Two reductions of 3:1 in a toy's gearbox use the same stepped gear, 200,000 a year in all. It turns on a fixed 2 mm steel pin, greased, at up to 3,000 rpm.

Datum: the start of its larger toothing, along the pin. A 10-tooth pinion drives it there, present from −0.6 to 2.8 mm. It drives a 30-tooth wheel that lies from 3.2 to 5.7 mm. Both centre distances are 10 mm. All teeth are module 0.5 with a 20 degree pressure angle; the driving pinion is shifted +0.3 and the driven wheel −0.3. Bosses leave free room on the pin from −0.2 to 6.2 mm.

In the worse of its two places it passes about 21 mN m, friction included, when the toy's clutch slips dry. It should run quietly and need no machining after forming.

The ratio and the 10 mm centres give 30 teeth on the wheel and 10 on the pinion. Ten teeth are few, so the pinion is shifted +0.3 and the wheel −0.3. The pinion's root is then 4.05 mm across, which leaves 0.95 mm of wall round the bore.

Acetal runs well on a greased steel pin, and injection moulding makes both toothings and the bore in one shot. The bore is 2.15 mm.

The wheel is 2.5 mm wide. The pinion is 3.5, so it covers the next wheel's full width, less 0.1 mm at worst when both gears float apart. At 21 mN m its teeth carry 21 / 2.5 = 8.4 N, or about 25 MPa at the root over the 2.5 mm in mesh, well within acetal's strength.

The wheel's face has a hollow 0.5 mm deep for the gate. The sprue is clipped off inside it, so no stub stands out of the face.

CAD program (FreeCAD, mm):

```python
"""Compound gear."""

import math
import FreeCAD as App
import Part
from FreeCAD import Vector

LEFT, RIGHT = -1, 1  # the two flanks of a tooth, by the sign of their angle from its middle
SIDES = (LEFT, RIGHT)
SHAFT_PLAY = 0.15
CHAMFER = 0.3  # lead-in on pins, shafts and bores
MODULE, SHIFT, BACKLASH, PRESSURE_ANGLE = 0.5, 0.3, 0.12, 20
PINION_TEETH = 10
WHEEL_TEETH = 30
WHEEL_W = 2.5
PINION_W = 3.5
GEAR_PIN_D = 2
GEAR_PIN_L = 20
GATE_R = 4.8
GATE_WELL = (3.4, 0.5)
SPRUE_D = 2


def polar(radius, degrees):
    return Vector(radius * math.cos(math.radians(degrees)), radius * math.sin(math.radians(degrees)), 0)


def tan(degrees):
    return math.tan(math.radians(degrees))


def teeth(count, shift):
    """An involute spur gear's outline, with a tooth on +x."""
    pitch = MODULE * count / 2
    base, root, tip = pitch * math.cos(math.radians(PRESSURE_ANGLE)), pitch - MODULE * (1.25 - shift), pitch + MODULE * (1 + shift)
    involute = lambda r: math.tan(a := math.acos(min(base / r, 1))) - a
    half = (MODULE * (math.pi / 2 + 2 * shift * tan(PRESSURE_ANGLE)) - BACKLASH / 2) / (2 * pitch) + involute(pitch)
    low = max(base, root)
    flank = [(r, math.degrees(half - involute(r))) for r in (root, low + 0.45 * (tip - low), tip)]
    edges = []
    for k in range(count):
        at, following = 360 * k / count, 360 * (k + 1) / count
        rise, fall = ([polar(r, at + s * a) for r, a in flank] for s in SIDES)
        edges += [
            Part.Arc(*rise).toShape(),
            Part.LineSegment(rise[-1], fall[-1]).toShape(),
            Part.Arc(*reversed(fall)).toShape(),
            Part.LineSegment(fall[0], polar(root, following - flank[0][1])).toShape(),
        ]
    return Part.Face(Part.Wire(edges))


def gear_bore(d, deep=GEAR_PIN_L):
    """A hole up from z = 0, with a lead-in there."""
    return Part.makeCylinder(d / 2, deep).fuse(Part.makeCone(d / 2 + CHAMFER, d / 2, CHAMFER))


def gate_well(at=GATE_R):
    """The hollow, round the stub of the sprue."""
    d, deep = GATE_WELL
    hollow = Part.makeCone(d / 2, d / 2 - CHAMFER, deep, Vector(at, 0, 0))
    return hollow.cut(Part.makeCylinder(SPRUE_D / 2, deep, Vector(at, 0, 0.1)))


pinion_teeth = PINION_TEETH
width = PINION_W

wheel = teeth(WHEEL_TEETH, -SHIFT).extrude(Vector(0, 0, WHEEL_W))
pinion = teeth(pinion_teeth, SHIFT).extrude(Vector(0, 0, width)).translated(Vector(0, 0, WHEEL_W))
gear = wheel.fuse(pinion).removeSplitter()
gear = gear.cut(gear_bore(GEAR_PIN_D + SHAFT_PLAY)).cut(gate_well())

result = gear.removeSplitter()
Part.show(result)
```
